At each corner of a window robot a sprung ball feels for the pane's edge. This part guides the ball, carries its light gate and meets window frames. Origin: the ball's axis on the glass; x points inward along the diagonal.

- Plunger: 12.5 mm ball, straight-sided up to z 10, on a stem that tapers from 4 mm at z 3.2 to 3.4 mm at z 34. It moves 2 mm down and 1 mm up.
- Spring: 6.4 mm outside, from z 3.2 to 29.5.
- Flag on the stem: ring 6.4 mm across, underside at z 34, top at 41.5. Its vane is 1.4 mm thick, points along x and must not turn.
- Gate: board 7.4 mm wide, screw at x 17, beam 5.6 mm above its underside. The beam belongs at z 37.6.
- Bumper: two bosses with pilot holes end at z 32, at (12.4, ±11). Its corner post, 17 mm across, ends at z 13.5 with a 12.4 mm recess, open inward.
- When the drive stalls against a frame, one of these parts may take 135 N at z 5 for a moment.
- 240,000 a year.

Guide, stops and gate seat belong in one piece, because the switching point depends on their heights. ABS is moulded for it; the parting climbs on a slope from the shoulder to the table.

The lower sleeve is 17 mm across and carries on the bumper's post, down to 1.5 mm above the glass. Its 13.1 mm bore guides the ball and ends at z 11, which stops the plunger after 1 mm of lift. Above it a narrower spigot houses the spring. The flag's ring lands on the top at z 32 after 2 mm of drop.

A table at the same height takes the two bumper screws and the gate, so the beam lies at 37.6 mm. Two small ribs keep the gate straight. A collar with a 2.1 mm slot keeps the vane in line.

Without support low down, a 135 N push would bend the spigot below the table with 135 × 24.5 = 3,310 N mm. Over 119 mm³ that is 28 MPa, which ABS bears for a moment.

The neck would not bear it. The spigot stands clear of the table and only the neck joins them; the post, open inward, gives no support. With a neck 3.3 mm wide and 4.6 mm high where it meets the table, 3.3 × 4.6² / 6 = 11.6 mm³, the same moment would make 285 MPa, seven times the 40 MPa or so at which ABS yields. Even 8 mm wide and 4.7 mm high, or 29 mm³, it would see 112 MPa.

So the lower sleeve has two ribs that pass the push to the bumper. The bumper's two 2.5 mm walls end beside the sleeve at about (3.7, ±10.4), from z 9.2 up to 13.5. The ribs, 2.5 mm thick and from z 9.2 to 13.2, run in line with these walls and stop 0.2 mm short of their ends. Those ends lean by 3° and the ribs narrow downward, so they meet at the top, at z 13.2. Even if one rib takes it all, it bears 135 × 24.5 / 16.3 = 203 N. Its edge gives by about 0.1 mm, until 2.5 × 2 mm bear that at some 40 MPa, which does no harm. The neck is left with a force of 68 N, or 2 MPa. Closing the gap tilts the sleeve by 0.7°; the thin table gives most of that, and the neck sees about 4 MPa.

That rib stands beside the push, however, and so the sleeve also turns about the upright. A straight frame pushes along one wall, in a line 6.7 mm from where the neck meets the table; the rib answers at 11.5 mm. That leaves 203 × 11.5 − 135 × 6.7 = 1,430 N mm to the neck. At 3.3 mm wide, its 4.6 × 3.3² / 6 = 8.3 mm³ would see 172 MPa. So the neck is 8 mm wide over its whole height, and the web that carries it on under the table is as wide. At the table's edge, the 2.5 mm table and the web are 4.7 mm high together: 4.7 × 8² / 6 = 50 mm³ brings this down to 29 MPa, where a web 2.4 mm wide would leave 52 MPa. With the 2 and 4 MPa above that makes 35 MPa, which ABS bears for a moment. The neck's front leans outward as it rises, so the lower half of the mould must form it. Its foot therefore follows the rim of the sleeve's shoulder and stands out by less than 0.3 mm; further in, it would leave an undercut above the shoulder. With the spigot's wall it is up to 6 mm thick, so it cools slowly and may sink a little, which does no harm inside the bumper.

CAD program (CadQuery, mm):

```python
"""Probe sleeve."""

import math

import cadquery as cq

WALL = 2.5
DRAFT = 0.6
PILOT_S, BORE_S, BOSS_S = 1.75, 2.5, 4.6
POST_R = 8.5
POST_Z = 13.5
SKIRT_Z, WALL_SIDE, WALL_END = 9.2, 3.5, 9.8  # the bumper's walls: their foot, and how far from the ball's axis their inner faces and their ends lie
GATE_W = 7.4
BALL_D, PROBE_DROP, PROBE_LIFT = 12.5, 2, 1  # after this drop the pane's edge meets the ball on a ramp of 47 degrees
SLEEVE_TOP, SLEEVE_EAR, TABLE_X, TABLE_END, EDGE_GATE = 32, (12.4, 11), 9.5, 20.5, 17
NECK_X, FLAG_Z = POST_R + 0.05, SLEEVE_TOP + PROBE_DROP
FLAG_H = 7.5


def level(z):
    return cq.Workplane("XY", origin=(0, 0, z))


def drafted_disc(d, z0, z1, angle=DRAFT):
    """Extrudes a disc from z0 to z1, narrowing toward z1 by the mould's draft."""
    return level(z0).circle(d / 2).extrude(z1 - z0, taper=angle)


def neck_section(x, edge, w, z):
    points = [(3, -w), (edge, -w), (x, -1.9), (x, 1.9), (edge, w), (3, w)]
    return cq.Wire.makePolygon([cq.Vector(px, py, z) for px, py in points], close=True)


ring, (along, side) = POST_Z - 0.3, SLEEVE_EAR
ears = [(along, side), (along, -side)]

sleeve = drafted_disc(2 * POST_R, ring, 1.5, angle=1).faces("<Z").edges().fillet(0.8)

for s in (1, -1):  # ribs that pass a frame's push to the ends of the bumper's walls
    rib = (
        level(ring)
        .transformed(rotate=(0, 0, 45 * s))
        .center((5.5 + WALL_END - 0.2) / 2, s * (WALL_SIDE + WALL / 2))
        .rect(WALL_END - 0.2 - 5.5, WALL)
        .extrude(SKIRT_Z - ring, taper=DRAFT)
    )
    sleeve = sleeve.union(rib)

# spigot, neck and the table for the gate
sleeve = sleeve.union(drafted_disc(12, ring, SLEEVE_TOP, angle=1.2))
neck = cq.Solid.makeLoft(
    [
        neck_section(NECK_X, 7.5, 4.2, ring),
        neck_section(TABLE_X + 0.4, TABLE_X + 0.8, 4, SLEEVE_TOP),
    ],
    True,
)  # its foot reaches just past the shoulder's rim, so that its leaning front leaves the mould
sleeve = sleeve.union(cq.Workplane(obj=neck))

# web that carries the neck's full width on under the table
web = (
    cq.Workplane("XZ")
    .polyline([(NECK_X, SLEEVE_TOP - 5.4), (TABLE_X + 3, SLEEVE_TOP - WALL), (NECK_X, SLEEVE_TOP - WALL)])
    .close()
    .extrude(4, both=True)
)
table = (
    level(SLEEVE_TOP - WALL)
    .polyline([(TABLE_X, -14.2), (15, -14.2), (TABLE_END, -4), (TABLE_END, 4), (15, 14.2), (TABLE_X, 14.2)])
    .close()
    .extrude(WALL)
    .edges("|Z")
    .fillet(2)
)
boss = level(SLEEVE_TOP - 5.4).center(EDGE_GATE, 0).circle(BOSS_S / 2).extrude(5.4 - WALL)
stops = (
    level(SLEEVE_TOP)
    .pushPoints([(11.2, s * (GATE_W / 2 + 0.7)) for s in (1, -1)])
    .rect(2.6, 1.2)
    .extrude(1.5)
)
sleeve = sleeve.union(web).union(table).union(boss).union(stops)

# slotted collar that keeps the vane in line with the gate
collar_top = FLAG_Z + FLAG_H - 0.5
sleeve = sleeve.union(drafted_disc(10.6, SLEEVE_TOP, collar_top))
slot_x = math.sqrt(3.6**2 - 1.05**2)
keyhole = (
    level(collar_top)
    .moveTo(slot_x, -1.05)
    .lineTo(5.8, -1.05)
    .lineTo(5.8, 1.05)
    .lineTo(slot_x, 1.05)
    .threePointArc((-3.6, 0), (slot_x, -1.05))
    .close()
    .extrude(SLEEVE_TOP - collar_top, taper=DRAFT)
)
sleeve = sleeve.cut(keyhole)

sleeve = sleeve.cut(drafted_disc(BALL_D + 0.6, 1.5, 10 + PROBE_LIFT, angle=1))
sleeve = sleeve.cut(drafted_disc(8, 10 + PROBE_LIFT, SLEEVE_TOP - WALL, angle=1.2))

for d, places in ((3.8, [(0, 0)]), (BORE_S, ears), (PILOT_S, [(EDGE_GATE, 0)])):
    sleeve = sleeve.cut(level(SLEEVE_TOP - 6).pushPoints(places).circle(d / 2).extrude(6))

result = sleeve
```
